A cover and hand grip for a welding plug, threaded onto the cable beforehand and pulled forward over the core once the cable has been fixed.

- Plug core, measured back from the face that seats on the socket: a brass hexagon, 14.3 mm across flats and 33 mm long, with a round groove 11.5 mm across and 4 mm wide, centred at 9.5 mm.
- That face must reach the socket before this part does.
- Cable jacket: 9.5 mm in diameter, leaving the core parallel to its axis but 2 mm off it, on the side away from the screw.
- A gloved hand twists the plug tight and pulls it out by this part, which must neither turn on the core nor slide off backwards.
- It insulates the brass, covers a screw in one flat and keeps dust out at the cable.
- Floor dirt, damp and knocks. Yearly need: 50,000.

Grip, insulation and a snap fit in one piece point to rubber. I mould it in EPDM of 80 Shore A, in two halves parted along the axis, round a core drawn out through the mouth.

The bore is a hexagon of 13.7 mm, stretched over the 14.3 mm brass, so the flats carry the twist. An inner bead drops into the groove. Its front is a ramp that rides over the brass; its back is square and bears on 0.866·13.7² − π/4·11.5² = 59 mm² of the groove's wall. The core has to strip past the same bead, which stretches by about 31%.

The front edge stops 0.5 mm behind the seating face. The last 8 mm of the tail is bored 8.6 mm and hugs the jacket.

Outside, a 23.5 mm collar and six tapering ribs give the hand its hold, and a ringed tail lets the cable bend. The boot is 74 mm long, with a 1.7 mm wall at the end of the tail.

The model, in OpenSCAD:

```openscad
// Boot.

$fn = 96;
eps = 0.01;

HEX_L = 33;
GROOVE_D = 11.5;
GROOVE_Z = -9.5;

BOOT_FRONT = -0.5;
BOOT_L = 74;
MOUTH_D = 18;

COLLAR_D = 23.5;
COLLAR_CHAMFER = 4;
COLLAR_L = 8.5;
NECK_L = 1;
EDGE_R = 0.5;

BODY_D = 20.3;
BODY_END_D = 18.3;
BODY_L = 53.5;

RINGS = 4;
RING_PITCH = 4.6;
RING_STEP = 1.1;
RING_GROOVE = 0.7;
TAIL_D = 12;

RIBS = 6;
RIB_L = 29;
RIB_W = 3.6;
RIB_H = 1.2;
RIB_FLANK = 55;
RIB_FALL = 4;

// the bead rides in on its ramp and holds by its square back
BEAD_W = 3.8;
BEAD_RAMP = 2.2;
THROAT_D = 13.5;

// stretched over the hexagon and over the jacket
SEAT_AF = 13.7;
SEAL_D = 8.6;
SEAL_L = 8;

neck = BOOT_FRONT - COLLAR_L;
tail = BOOT_FRONT - BODY_L - RINGS * RING_PITCH;
end = BOOT_FRONT - BOOT_L;

function unit(v) = v / norm(v);

// Points of the arc that rounds corner p between its neighbours a and b.
function arc(a, p, b, radius) =
    let (
        u = unit(a - p),
        v = unit(b - p),
        angle = acos(u * v),
        centre = p + unit(u + v) * radius / sin(angle / 2),
        start = p + u * radius / tan(angle / 2) - centre,
        from = atan2(start.y, start.x),
        sweep = (180 - angle) * sign(cross(-u, v)),
        steps = ceil(abs(sweep) * $fn / 360)
    )
    [for (i = [0 : steps])
        let (t = from + sweep * i / steps)
        centre + radius * [cos(t), sin(t)]];

// A face through corners [x, y] or [x, y, radius].
module rounded(corners) {
    n = len(corners);
    points = [for (c = corners) [c.x, c.y]];
    polygon([for (i = [0 : n - 1])
        each len(corners[i]) == 3
            ? arc(points[(i + n - 1) % n], points[i], points[(i + 1) % n], corners[i][2])
            : [points[i]]]);
}

module rib() {
    top = BODY_D / 2 + RIB_H;
    height = 1.5 * RIB_H;
    half_top = RIB_W / 2 - height / tan(RIB_FLANK);
    drop = RIB_L * cos(RIB_FALL);

    translate([0, 0, neck + NECK_L])
        multmatrix([
            [1, 0, 0, 0],
            [0, 1, tan(RIB_FALL), 0],
            [0, 0, 1, 0],
            [0, 0, 0, 1]
        ])
            translate([0, 0, -drop])
                linear_extrude(height = drop)
                    polygon([
                        [-RIB_W / 2, top - height],
                        [RIB_W / 2, top - height],
                        [half_top, top],
                        [-half_top, top]
                    ]);
}

module boot_outside() {
    rotate_extrude()
        rounded([
            [0, BOOT_FRONT],
            [MOUTH_D / 2, BOOT_FRONT, 2 * EDGE_R],
            [COLLAR_D / 2, BOOT_FRONT - COLLAR_CHAMFER, COLLAR_CHAMFER],
            [COLLAR_D / 2, neck, 2 * EDGE_R],
            [BODY_D / 2, neck - NECK_L, EDGE_R],
            for (k = [0 : RINGS - 1])  // a groove ahead of each ring
                let (
                    z = BOOT_FRONT - BODY_L - k * RING_PITCH,
                    r = (BODY_END_D - k * RING_STEP) / 2
                )
                each [
                    [r, z + RING_GROOVE, EDGE_R],
                    [r - RING_GROOVE - RING_STEP / 2, z, EDGE_R / 2],
                    [r - RING_STEP / 4, z - RING_GROOVE, EDGE_R]
                ],
            [(BODY_END_D - RINGS * RING_STEP) / 2, tail, 2 * EDGE_R],
            [TAIL_D / 2, tail - RING_GROOVE, EDGE_R],
            [TAIL_D / 2, end, EDGE_R],
            [0, end]
        ]);

    // stands out at the collar and runs out into the body
    for (k = [0 : RIBS - 1])
        rotate([0, 0, k * 360 / RIBS])
            rib();
}

// Hexagonal seat with its bead, the cable's room, and the tail's seal on the jacket.
module boot_bore() {
    // seat
    difference() {
        translate([0, 0, -HEX_L])
            cylinder(h = HEX_L + BOOT_FRONT + eps, d = SEAT_AF / cos(30), $fn = 6);

        // bead
        translate([0, 0, GROOVE_Z - BEAD_W / 2])
            rotate_extrude()
                translate([GROOVE_D / 2, 0])
                    polygon([
                        [0, 0],
                        [BEAD_W, 0],
                        [BEAD_W, BEAD_W],
                        [BEAD_RAMP, BEAD_W],
                        [0, BEAD_W - BEAD_RAMP]
                    ]);
    }

    // room
    rotate_extrude()
        polygon([
            [0, -HEX_L + eps],
            [0, end - eps],
            [SEAL_D / 2, end - eps],
            [SEAL_D / 2, end + SEAL_L],
            [THROAT_D / 2, -HEX_L],
            [THROAT_D / 2, -HEX_L + eps]
        ]);
}

difference() {
    boot_outside();
    boot_bore();
}
```
